A drone's propeller has to be driven by a plain motor shaft, in air and in fresh water, turning either way. z = 0 is the outer face of the motor's bearing.
- Shaft: 4 mm, ending at z = 14, with a flat 0.5 mm deep from z = 5.5 to 9.5.
- Bearing: inner ring 5.6 mm outside. Reverse thrust of 9 N must reach this ring and nothing else.
- A fixed flange with an 8.3 mm hole fills z = 0 to 3. Screw heads on it rise to z = 4.65 and come within 5.2 mm of the axis.
- Propeller: hub 8 mm thick, bore 6.1 mm.
- It is clamped by an M6 x 1 nut with 8.5 mm of thread, tightened to 0.8 N m.
- Torque: 0.15 N m.
- The adapter must come off for service. 80 a year.

I turn it in one piece from 6061-T6 and anodise it. From the motor outward it has three steps.

A 5.6 mm nose, 5 mm long, passes through the flange and presses on the inner ring alone. An 11 mm body from z = 5 to 10 clears the screw heads by 0.35 mm. It holds an M3 set screw at z = 7.5, on the middle of the shaft's flat, and its outer face is the propeller's shoulder. A 6 mm stud runs on to z = 25, leaving 7 mm beyond the hub for the nut.

The 4 mm bore is 14.3 mm deep, so the nose seats before the shaft bottoms. With its drill point it ends at about z = 16.1. The thread starts at 16.5, so the threaded part is solid.

The hollow part of the stud is the weakest. At 0.8 N m the nut pulls about 0.8 / (0.2 x 0.006) = 670 N, which on 15.7 mm² is 43 MPa.

CAD program (build123d, mm):

```python
"""Propeller adapter. A set screw on the shaft's flat drives it; the M6 nut clamps the propeller against its shoulder. Its nose takes reverse thrust to the bearing."""

import math
from build123d import *

M3 = 3
DRILL_POINT = 118
LEAD_IN = 0.3
NOSE_D = 5.6
SHAFT_D = 4
SHAFT_CORE = 3.8
ADAPTER_FOOT, ADAPTER_D, ADAPTER_TIP, PROP_FOOT = 5, 11, 25, 10
ADAPTER_BORE, ADAPTER_PILOT, ADAPTER_SCREW_Z = 14.3, 15, 7.5
STUD_D = 6
STUD_LEAD = 0.7
DOWN = (Align.CENTER, Align.CENTER, Align.MAX)
CUT = Mode.SUBTRACT


def half_section(corners):
    """The section (radius, z) of a round piece."""
    with BuildSketch(Plane.XZ, mode=Mode.PRIVATE) as section:
        Polygon(*corners, align=None)
    return section.sketch


def blind_hole(d, depth, core, pilot):
    """A hole from z = 0 downward: d to its depth, then the drill's core and point."""
    point = core / 2 / math.tan(math.radians(DRILL_POINT / 2))
    step = [(d / 2, -depth), (core / 2, -depth)] if d > core else []
    with BuildPart(mode=Mode.PRIVATE) as hole:
        revolve(half_section([(0, 0), (d / 2, 0), *step, (core / 2, -pilot), (0, -pilot - point)]), Axis.Z)
    return hole.part


r, stud = ADAPTER_D / 2, STUD_D / 2
with BuildPart() as adapter:
    revolve(half_section([(0, 0), (NOSE_D / 2, 0), (NOSE_D / 2, ADAPTER_FOOT), (r - LEAD_IN, ADAPTER_FOOT), (r, ADAPTER_FOOT + LEAD_IN), (r, PROP_FOOT), (stud, PROP_FOOT),
                          (stud, ADAPTER_TIP - STUD_LEAD), (stud - STUD_LEAD, ADAPTER_TIP), (0, ADAPTER_TIP)]), Axis.Z)
    bore = blind_hole(SHAFT_D, ADAPTER_BORE, SHAFT_CORE, ADAPTER_PILOT)
    with Locations(Rot(180, 0, 0)):
        add(bore, mode=CUT)
    with Locations(Plane.YZ.offset(r)), Locations((0, ADAPTER_SCREW_Z)):
        Cylinder(M3 / 2, r, align=DOWN, mode=CUT)

result = adapter.part
```
